One hand-turned lever latches both battery packs at a drone's tail, and 1,000 are needed a year. It turns 90° on a 5 mm shoulder screw, 6 mm long, in the end of a backbone 26 mm wide. The packs begin 13.3 mm either side of the pivot and end 0.1 mm short of the backbone's face, give or take 0.5; foam behind them pushes them out, so the lever must drive them home. Seen from behind, with the lever shut across the packs, a 3 mm pin stands 3 mm proud 8.5 mm to the left of the pivot, and a 3.5 mm sprung ball 0.7 proud 8.5 to the right. A switch in the backbone senses a 4 x 2 mm magnet 7.5 mm left of the pivot and 6.2 above it. Opened, the lever must let both packs slide past, in rain and with gloves on.

Shut, the lever must overlap both packs; open, it must hide within the 26.6 mm between them. A bar 68 mm long and 14 wide on a 25 mm hub does both, reaching about 21 mm over each pack.

Glass-filled nylon, injection moulded, gives the ramps, slot and pockets in one shot. The wings' undersides slope at 27° over 1.9 mm, so a pack standing proud is wedged home as the lever turns.

A curved slot, 3.4 mm wide at 8.5 mm radius, runs over the pin and ends the turn at 0 and 90°. Two conical dimples at the same radius catch the ball, shut and open. The magnet's pocket faces the switch. The boss is 5.9 mm high under the 6 mm shoulder, so tightening the screw leaves the lever 0.1 mm free. Two upright ribs, reaching 11 mm above the backbone, give a gloved hand something to push.

The model, in CadQuery:

```python
"""Battery lever."""

import math
import cadquery as cq

LEVER_L, LEVER_W, LEVER_HUB_D, LEVER_T, LEVER_BOSS, LEVER_GRIP, LEVER_STOP_R, LEVER_TURN = 68, 14, 25, 3.2, 5.9, 11, 8.5, 90
LEVER_RAMP, LEVER_RAMP_ANGLE = 1.9, 27  # its wings wedge the packs home
LEVER_SLOT_W = 3.4
LEVER_SLOT_SHORT = 1
DIMPLE_D = 2.8
MAGNET_AT = (7.5, -6.2)
MAGNET_D = 4
MAGNET_T = 2


def sin(angle):
    return math.sin(math.radians(angle))


def cos(angle):
    return math.cos(math.radians(angle))


def polar(radius, angle):
    return radius * cos(angle), radius * sin(angle)


def make_lever():
    """Lying across, it bars both batteries. z = 0 lies on the backbone's end; seen from behind, x points left and y down."""
    hub_r, half_w = LEVER_HUB_D / 2, LEVER_W / 2
    neck_x = math.sqrt(hub_r**2 - half_w**2)  # where the hub meets the wings
    tip_x = LEVER_L / 2 - half_w
    lever = (
        cq.Workplane("XY", origin=(0, 0, LEVER_RAMP))
        .moveTo(tip_x, half_w)
        .lineTo(neck_x, half_w)
        .threePointArc((0, hub_r), (-neck_x, half_w))
        .lineTo(-tip_x, half_w)
        .threePointArc((-LEVER_L / 2, 0), (-tip_x, -half_w))
        .lineTo(-neck_x, -half_w)
        .threePointArc((0, -hub_r), (neck_x, -half_w))
        .lineTo(tip_x, -half_w)
        .threePointArc((LEVER_L / 2, 0), (tip_x, half_w))
        .close()
        .extrude(LEVER_T - LEVER_RAMP, taper=2)
    )

    below = cq.Plane(origin=(0, 0, LEVER_RAMP), xDir=(1, 0, 0), normal=(0, 0, -1))
    hub = cq.Workplane(below).circle(hub_r).extrude(LEVER_RAMP, taper=2)
    wings = cq.Workplane(below).slot2D(LEVER_L, LEVER_W).extrude(LEVER_RAMP, taper=90 - LEVER_RAMP_ANGLE)
    boss = cq.Workplane("XY").circle(10.6 / 2).extrude(LEVER_BOSS, taper=2)
    lever = lever.union(hub).union(wings).union(boss)

    grip = cq.Sketch().rect(LEVER_L / 2 - 16, 2.4).vertices().fillet(1).reset()
    for s in (1, -1):
        lever = lever.union(
            cq.Workplane("XY", origin=(s * (LEVER_L / 4 + 5), 0, LEVER_T))
            .placeSketch(grip)
            .extrude(LEVER_GRIP - LEVER_T, taper=1.5)
        )

    inner, outer = LEVER_STOP_R - LEVER_SLOT_W / 2, LEVER_STOP_R + LEVER_SLOT_W / 2
    start, end = LEVER_SLOT_SHORT, LEVER_TURN - LEVER_SLOT_SHORT
    slot = (
        cq.Workplane("XY")
        .moveTo(*polar(outer, start))
        .threePointArc(polar(outer, LEVER_TURN / 2), polar(outer, end))
        .tangentArcPoint(polar(inner, end), relative=False)
        .threePointArc(polar(inner, LEVER_TURN / 2), polar(inner, start))
        .tangentArcPoint(polar(outer, start), relative=False)
        .close()
        .extrude(LEVER_BOSS)
    )
    bore = cq.Workplane("XY").circle(5.2 / 2).extrude(LEVER_BOSS)
    magnet = cq.Workplane("XY").center(*MAGNET_AT).circle((MAGNET_D + 0.1) / 2).extrude(MAGNET_T)
    dimples = (
        cq.Workplane("XY")
        .pushPoints([polar(LEVER_STOP_R, a) for a in (180, 180 + LEVER_TURN)])
        .circle(DIMPLE_D / 2)
        .extrude(1.1, taper=45)
    )  # the ball clicks in, shut and open
    return lever.cut(slot).cut(bore).cut(magnet).cut(dimples)


result = make_lever()
```
